- Soft strip round one end of a floor robot. It passes a knock on to a pressure-sensitive edge behind it. The same part must fit both ends.
- Datum: robot centre on the floor, x toward the end.
- The sensitive edge's outer face follows a 262 mm radius and flat sides at y ±225, blended with a 97 mm radius, from z 29 to 43.
- The chassis underside is at z 28. The shell starts at z 45; its widest line is at radius 265 and y ±228, blended with a 100 mm radius.
- The load overhangs the base. With the lift down, from z 407 up, the tote guides reach x 324 and the 400 mm wide tote x 300.
- M4 screws in 7 mm collars, 2.5 mm long above a 10 mm flange 1 mm thick, at (147, ±194), (233, ±71) and (207, ±115). One end lacks the last pair.
- Castors swing within 43 mm of (152, ±142). The drive wheels reach x 75.
- Stay 20 mm off the floor.
- 3,000 a year.

It must give at a touch and spring back, so it is moulded in EPDM. One compression mould serves both ends; at one of them, two holes stay empty.

The section is an L. The upright wall runs from z 25 to 44.5, just under the shell. It is 8 mm thick round the nose and 5 mm at the sides, and rests against the sensitive edge. Its outer face stands 5 mm beyond the shell's widest line at the nose and 2 mm at the sides, so the strip is touched before the shell.

It does not guard the load. The tote guides stand 54 mm ahead of the strip's nose and the tote 30 mm, so a wall or a standing person is struck by them before the strip feels anything. Nothing that works by touch, on the base or on the carrier, cures this within the robot's specified 650 mm: the guides take up 648 mm, which leaves 1 mm at each end. The wheel brakes stop the laden robot, 80 kg, with 140 N, so even from 0.3 m/s it runs on for 26 mm, and the brakes' delay comes on top.

The choice is the lead engineer's. Either the robot may grow to more than 700 mm and keeps to 0.3 m/s among people; the carrier's designer then adds a pressure-sensitive edge at each end, as wide as the tote's 400 mm, that gives by more than 26 mm before the guides at x 324 touch. These edges don't guard the tote's long sides: as the robot turns, the tote's corners swing some 350 mm from its centre, 80 mm outside the strip, so with them it may turn only where people are kept out. Or it stays within 650 mm and gets a safety-rated scanner at each end, wired into the stop circuit, that halts it before it touches anyone, driving or turning; room for the two must be found under the covers. Until one or the other is fitted, the robot may run only where people are kept out. The strip is the same either way.

The 3 mm lip under the chassis holds it. The collars are 2.5 mm long, so each screw tightens on metal and nips the rubber by 0.5 mm. The lip is cut back to 44 mm round each castor, and the strip ends at x 82, ahead of the wheel.

The model, in FreeCAD:

```python
"""Bumper."""

import math
import FreeCAD as App
import Part
from FreeCAD import Vector

BASE_R, BASE_HALF_W, BASE_BLEND = 265, 228, 100
WALL = 3
BUMPER_LOW, BUMPER_TOP, BUMPER_LIP, BUMPER_END = 25, 44.5, 37, 82
BUMPER_PROUD, BUMPER_SIDE_PROUD = 5, 2  # beyond the shell's rim, so that an upright meets it before the shell
EDGE_T = 7
COLLAR_D = 7
CHASSIS_LOW = 28
CHASSIS_INSET = 10
POCKET_MOUTH_R = 43


def four(x, y):
    return [(x, y), (x, -y), (-x, y), (-x, -y)]


def polar(r, angle):
    return r * math.cos(math.radians(angle)), r * math.sin(math.radians(angle))


CASTORS = four(152, 142)  # as far out as the round base lets them swivel
TAB_R = 244
SIDE_TABS, END_TABS, PANEL_TABS = four(147, 194), four(*polar(TAB_R, 17)), four(*polar(237, 29))[:2]


def level(points, z):
    return [Vector(x, y, z) for x, y in points]


def plan(inset, side_inset=None):
    """The base's outline, drawn in by inset; its flat sides by side_inset, if that is given."""
    r = BASE_R - inset
    half_w = BASE_HALF_W - (inset if side_inset is None else side_inset)
    blend = BASE_BLEND - inset
    # centre of the corner's blend, its middle, and its end on the round
    cy = half_w - blend
    cx = math.sqrt((r - blend) ** 2 - cy ** 2)
    angle = math.degrees(math.atan2(cy, cx))
    dx, dy = polar(blend, (angle + 90) / 2)
    mx, my = cx + dx, cy + dy
    tx, ty = polar(r, angle)
    edges = []
    for s in (1, -1):
        edges += [
            Part.Arc(Vector(s * tx, -s * ty, 0), Vector(s * r, 0, 0), Vector(s * tx, s * ty, 0)).toShape(),
            Part.Arc(Vector(s * tx, s * ty, 0), Vector(s * mx, s * my, 0), Vector(s * cx, s * half_w, 0)).toShape(),
            Part.LineSegment(Vector(s * cx, s * half_w, 0), Vector(-s * cx, s * half_w, 0)).toShape(),
            Part.Arc(Vector(-s * cx, s * half_w, 0), Vector(-s * mx, s * my, 0), Vector(-s * tx, s * ty, 0)).toShape(),
        ]
    return Part.Face(Part.Wire(edges))


FRONT_SHELL_TABS = SIDE_TABS[:2]
FRONT_PANEL_TABS = END_TABS[:2] + PANEL_TABS


def bumper_room():
    room = plan(CHASSIS_INSET - EDGE_T).extrude(Vector(0, 0, BUMPER_TOP))
    return room.translated(Vector(0, 0, CHASSIS_LOW))


bumper = plan(-BUMPER_PROUD, -BUMPER_SIDE_PROUD).extrude(Vector(0, 0, BUMPER_TOP - BUMPER_LOW))
bumper = bumper.translated(Vector(0, 0, BUMPER_LOW))
bumper = bumper.makeFillet(3, [e for e in bumper.Edges if e.CenterOfMass.z < BUMPER_LOW + 0.1])
bumper = bumper.cut(bumper_room())
bumper = bumper.cut(plan(BUMPER_LIP).extrude(Vector(0, 0, BUMPER_TOP)))
for p in level(CASTORS[:2], CHASSIS_LOW - WALL):  # the castors swivel here
    bumper = bumper.cut(Part.makeCylinder(POCKET_MOUTH_R + 1, WALL, p))
bumper = bumper.common(Part.makeBox(BASE_R, 3 * BASE_R, 2 * BUMPER_TOP, Vector(BUMPER_END, -1.5 * BASE_R, 0)))
for p in level(FRONT_SHELL_TABS + FRONT_PANEL_TABS, CHASSIS_LOW - WALL):  # at one end of the robot, the last two stay empty
    bumper = bumper.cut(Part.makeCylinder(COLLAR_D / 2, WALL, p))

result = bumper.removeSplitter()
Part.show(result)
```
